Design a four-blade propeller for a racing quadcopter, turning anticlockwise seen from above at up to 55,000 rpm. Heights count from the motor's flat seat, which is 7.8 × 3.4 mm.

A plain 1.5 mm shaft stands 4.2 mm above the seat, with a 0.3 mm chamfer at its end. The seat also has two M2 threads, 5 mm apart. A guard ring of 40.6 mm bore surrounds the blades from 4.2 mm up. Screw ends reach to 0.4 mm below seat level, from 18.4 mm off the axis outward.

In hover it lifts 0.17 N; up to 4.9 mN·m reaches the hub when the motor speeds up. It should go on without screws, and hold in damp air too. Yearly need: 6,000. There is money for one small tool.

At 6,000 a year, with money for a tool, injection moulding is the clear choice. The blade edges are only 0.4 mm thick, so I take PA6, which flows into them more easily than polycarbonate.

A diameter of 38.1 mm leaves 1.25 mm to the ring. The blades flatten from about 33° at the hub to 17° at the tip. At full speed a blade of 0.085 g, centred 12 mm out, pulls 34 N on 5 mm² of root: 7 MPa.

The bore is 1.54 mm and guides the shaft. Four ribs narrow it to 1.4 mm and do the gripping. I estimate 16 mN·m of hold, 6.3 at the loosest and dampest; samples must show it.

Two pockets core the 9.8 mm hub to 1.1 mm walls, with 1° of draft. Between them a 3.8 mm bar carries the bore and two holes over the seat's threads. No blade overlaps the next, so the mould opens along the axis.

The part in CadQuery (millimetres):

```python
"""Propeller CCW. Turns anticlockwise seen from above: the blade along +X has its high edge toward +Y."""

import math
import cadquery as cq

SHAFT_D = 1.5
PROP_SCREW_PITCH = 5
PROP_D, BLADES = 38.1, 4
HUB_D, HUB_H, HUB_EDGE, HUB_DRAFT = 9.8, 5.3, 0.3, 0.5
HUB_WALL, HUB_BAR = 1.1, 3.8  # cored from below
PROP_BORE, RIBS, RIB_D, RIB_GRIP = SHAFT_D + 0.04, 4, 0.5, 0.1  # the shaft presses the ribs back by RIB_GRIP on the diameter
RIB_FROM, BORE_LEAD = 0.5, 0.3  # under the ribs the plain bore guides the shaft
PROP_HOLE_D = 2
BLADE_ROOT, BLADE_TIP = (3.5, 2.6, 4.5, 0.8, 1.2), (19.3, 4.3, 4.5, 1.9, 0.8)
BLADE_EDGE, BLADE_CAMBER, TIP_RAKE, TIP_CORNER = 0.4, 0.35, 0.6, 0.9
ROOT_BLEND, ROOT_ARC, ROOT_SINK = 0.8, 29, 0.15  # the blend into the hub, its arc to each side, and how far its edges run into hub and blade


def polar(r, degrees):
    return r * math.cos(math.radians(degrees)), r * math.sin(math.radians(degrees))


def blade_station(x):
    """Half width, heights of the leading and trailing edge, and thickness of a blade at x."""
    t = (x - BLADE_ROOT[0]) / (BLADE_TIP[0] - BLADE_ROOT[0])
    return [a + (b - a) * t for a, b in zip(BLADE_ROOT[1:], BLADE_TIP[1:])]


def blade_faces(x, y):
    """Heights of a blade's upper and lower face."""
    half, lead, trail, thick = blade_station(x)
    crown = 1 - (y / half) ** 2
    middle, depth = (lead + trail) / 2 + (lead - trail) / 2 * y / half + BLADE_CAMBER * crown, BLADE_EDGE + (thick - BLADE_EDGE) * crown
    return middle + depth / 2, middle - depth / 2


sections = []
for x in (BLADE_ROOT[0], BLADE_TIP[0]):
    half, lead, trail, thick = blade_station(x)
    middle, edge = (lead + trail) / 2 + BLADE_CAMBER, BLADE_EDGE / 2
    sections.append(
        cq.Workplane("YZ", origin=(x, 0, 0))
        .moveTo(-half, trail + edge)
        .threePointArc((0, middle + thick / 2), (half, lead + edge))
        .lineTo(half, lead - edge)
        .threePointArc((0, middle - thick / 2), (-half, trail - edge))
        .close()
        .val()
    )
half = BLADE_TIP[1] + 0.1
lead_x = math.sqrt((PROP_D / 2) ** 2 - half ** 2)
plan = (
    cq.Workplane("XY")
    .moveTo(lead_x - TIP_RAKE, -half)
    .threePointArc((PROP_D / 2 - TIP_RAKE / 4, 0), (lead_x, half))
    .lineTo(0, half)
    .lineTo(0, -half)
    .close()
    .extrude(HUB_H)
    .edges("|Z")
    .filter(lambda e: e.Center().x > 1)
    .fillet(TIP_CORNER)
)
blade = cq.Workplane(obj=cq.Solid.makeLoft(sections, True)).intersect(plan)

sections = []
for share in (-1, -0.7, -0.35, 0, 0.35, 0.7, 1):
    turn, size = share * ROOT_ARC, ROOT_BLEND * (1 - 0.65 * share ** 4)
    inner, outer = HUB_D / 2 - ROOT_SINK, HUB_D / 2 + size
    (top, bottom), (top_out, bottom_out) = blade_faces(*polar(inner, turn)), blade_faces(*polar(outer, turn))
    sections.append(
        cq.Workplane(cq.Plane((0, 0, 0), (*polar(1, turn), 0), (*polar(1, turn - 90), 0)))
        .moveTo(inner, top + size)
        .sagittaArc((outer, top_out - ROOT_SINK), -size / 5)
        .lineTo(outer, bottom_out + ROOT_SINK)
        .sagittaArc((inner, bottom - size), -size / 5)
        .close()
        .val()
    )
blend = cq.Workplane(obj=cq.Solid.makeLoft(sections))

segments = []
for z in (0, HUB_H - HUB_WALL):
    draft = z * math.tan(math.radians(1))
    segment = (
        cq.Sketch()
        .circle(HUB_D / 2 - HUB_WALL - draft)
        .push([(0, HUB_BAR / 2 + draft + HUB_D / 2)])
        .rect(HUB_D, HUB_D, mode="i")
        .reset()
        .vertices()
        .fillet(0.6)
        .reset()
    )
    segments.append(segment.moved(cq.Location(cq.Vector(0, 0, z))))
pocket = cq.Workplane("XY").placeSketch(*segments).loft(ruled=True)

rib = (
    cq.Workplane("XY")
    .circle(RIB_D / 2)
    .extrude(HUB_H - RIB_FROM)
    .faces("<Z")
    .edges()
    .chamfer(BORE_LEAD / 2)
    .translate(((SHAFT_D - RIB_GRIP + RIB_D) / 2, 0, RIB_FROM))
)

propeller = (
    cq.Workplane(obj=cq.Solid.makeCone(HUB_D / 2, HUB_D / 2 - HUB_H * math.tan(math.radians(HUB_DRAFT)), HUB_H))
    .rotate((0, 0, 0), (0, 0, 1), 45)
    .faces(">Z")
    .edges()
    .fillet(HUB_EDGE)
)
for i in range(BLADES):
    turn = 360 / BLADES * i
    propeller = propeller.union(blade.rotate((0, 0, 0), (0, 0, 1), turn)).union(blend.rotate((0, 0, 0), (0, 0, 1), turn))
propeller = propeller.cut(pocket).cut(pocket.rotate((0, 0, 0), (0, 0, 1), 180))
holes = (
    cq.Workplane("XY")
    .circle(PROP_BORE / 2)
    .pushPoints([(-PROP_SCREW_PITCH / 2, 0), (PROP_SCREW_PITCH / 2, 0)])
    .circle(PROP_HOLE_D / 2)
    .extrude(HUB_H)
)
propeller = propeller.cut(holes)
for i in range(RIBS):
    propeller = propeller.union(rib.rotate((0, 0, 0), (0, 0, 1), 45 + 360 / RIBS * i))
lead_in = cq.Solid.makeCone(PROP_BORE / 2 + BORE_LEAD, PROP_BORE / 2 - BORE_LEAD, 2 * BORE_LEAD)
propeller = propeller.cut(cq.Workplane(obj=lead_in))  # lead-in for the shaft

result = propeller
```
